A gripper's arm reaches forward from a clamp on a slide to a pair of jaws, which hold a needle 954 mm ahead of that clamp's front face. Both the root clamp, 56 mm long, and the jaws' clamp, from 826 to 882 mm ahead, have a 40.2 mm bore. If the needle jams, the drives push up to 480 N up or down and, should the controller's limit of 215 N fail, 1,200 N sideways at the jaws; a 4 mm air hose and a thin cable run to the jaws inside the arm. Its rear end stands 15 mm behind the root clamp, its front end is flush with the jaws' clamp, and a plastic plug closes each. The arm must be light; 1,200 a year.

Sideways load decides. A 40 mm tube with 3 mm of wall has a section modulus of 3,000 mm³, so 1,200 N at 954 mm makes 380 MPa at the root. Common 6061 or 6063 would bend for good; 7075-T6 yields at about 460 MPa, so I take drawn tube of that, sawn to 953 mm and anodised.

Hose and cable need a 16 mm hole at each end. The one near the root, 69 mm ahead of the clamp, is drilled from below. There it lies in the neutral zone of the sideways load, and the smaller vertical load puts about 220 MPa on it. The same hole in the side would see some 550 MPa and yield.

The front hole, 669 mm ahead, can be in the side, because the sideways load leaves only about 175 MPa there.

The model, in CadQuery:

```python
"""Upper tube, along y with z up: forward is -y, and the root clamp's front face stands at y = -181."""

import cadquery as cq

TUBE_D = 40
TUBE_WALL = 3
TUBE_Y0 = -1063
TUBE_Y1 = -110
HOSE_YS = (-850, -250)
HOSE_D = 16
HOSE_DEPTH = 8

tube = (
    cq.Workplane("XZ", origin=(0, TUBE_Y1, 0))
    .circle(TUBE_D / 2)
    .circle(TUBE_D / 2 - TUBE_WALL)
    .extrude(TUBE_Y1 - TUBE_Y0)
)

# Hose holes, each through one wall only
side_hole = cq.Workplane("YZ", origin=(-TUBE_D / 2, HOSE_YS[0], 0)).circle(HOSE_D / 2).extrude(HOSE_DEPTH)
bottom_hole = cq.Workplane("XY", origin=(0, HOSE_YS[1], -TUBE_D / 2)).circle(HOSE_D / 2).extrude(HOSE_DEPTH)

result = tube.cut(side_hole).cut(bottom_hole)
```
